Two inductive sensors must switch when a wafer robot's carriage is 9 mm from either end of its 350 mm stroke, and this piece rides on the carriage and trips them. From the mast's axis (x right, y rear), a carriage cheek has its inner face at x = 53 with M3 threads at y = -27 and -39; the sensors, 10 mm wide, are centred at x = 97 and look forward from y = -58, and with the carriage down their sensing spots lie 1 and 349 mm above those threads. They sense steel at up to 3 mm and must stay switched through an overrun of an estimated 3.2 mm; the mast, 100 mm across, turns close by, the carriage moves at 250 mm/s in ISO Class 3 air, and 300 pieces a year are wanted.

The sensors choose the material. They reach 3 mm on steel, but on aluminium only about 40% of that, or 1.2 mm. I use zinc-plated DC01 sheet, 1.5 mm thick, and pass the sensors at 1.5 mm, half their range.

The height follows from the switching points. With the carriage 9 mm up, the lower edge must be level with a spot at 1 mm, so it lies 8 mm below the threads. The upper end asks for the same above them, which makes 16 mm. Parked and overrun by 3.2 mm, the flag still reaches 3.8 mm past the lower spot.

In plan it is an L with a single bend, laser cut first. One leg lies on the cheek's inner face under two screws and stops at y = -22, where the round mast is still 6 mm away. The other leg runs across in front of the sensors to x = 102, their far edge, and so covers their full width.

The part in build123d (millimetres):

```python
"""Limit flag. Passes in front of the inductive over-travel sensors.

x and y count from the mast's axis; z = 0 lies 202 below the cheek's two threads, with the carriage down.
"""

from build123d import *

POST_Y = -21
POST_W = 62
RAIL_X = 93  # its seat
GUIDE_H = 30  # from the rail's seat to the block's face
BLOCK_Z = (58, 202)
SENSOR_X = 97
SENSOR_W = 10
SENSOR_T = 6
SENSOR_GAP = 1.5
FLAG_T = 1.5
FLAG_W = 16
FLAG_FOOT_Y = -22
FLAG_SCREW_Y = (-27, -39)
CHEEK_T = 10
CHEEK_X = RAIL_X - GUIDE_H
CLEARANCE = {2: 2.4, 2.5: 2.9, 3: 3.4, 4: 4.5, 5: 5.5, 6: 6.6}
UP = (0, 0, 1)
LEFT = (-1, 0, 0)
HANGING = (Align.CENTER, Align.CENTER, Align.MAX)
CUT = Mode.SUBTRACT


def facing(way, *points):
    """Places on a face that looks along way."""
    return [Location(Plane(point, z_dir=way)) for point in points]


def sunk(places, depth):
    return [place * Pos(0, 0, -depth) for place in places]


def prism(sketch, z0, z1, mode=Mode.ADD):
    extrude(Pos(0, 0, z0) * sketch, amount=z1 - z0, dir=UP, mode=mode)


def drill(places, d, depth):
    with Locations(*places):
        Cylinder(d / 2, depth, align=HANGING, mode=CUT)


def folded(t, *points):
    """Section of a sheet along its middle line; the bends' inside radius is one thickness."""
    with BuildSketch() as section:
        with BuildLine():
            FilletPolyline(*points, radius=1.5 * t)
        trace(line_width=t)
    return section.sketch


FLAG_HOLES = facing(LEFT, *[(CHEEK_X - CHEEK_T, y, BLOCK_Z[1]) for y in FLAG_SCREW_Y])
FLAG_BEND = (CHEEK_X - CHEEK_T - FLAG_T / 2, POST_Y - POST_W / 2 - SENSOR_T - SENSOR_GAP - FLAG_T / 2)
FLAG_LINE = [(FLAG_BEND[0], FLAG_FOOT_Y), FLAG_BEND, (SENSOR_X + SENSOR_W / 2, FLAG_BEND[1])]

with BuildPart() as flag:
    prism(folded(FLAG_T, *FLAG_LINE), BLOCK_Z[1] - FLAG_W / 2, BLOCK_Z[1] + FLAG_W / 2)
    drill(sunk(FLAG_HOLES, -FLAG_T), CLEARANCE[3], FLAG_T)

result = flag.part
```
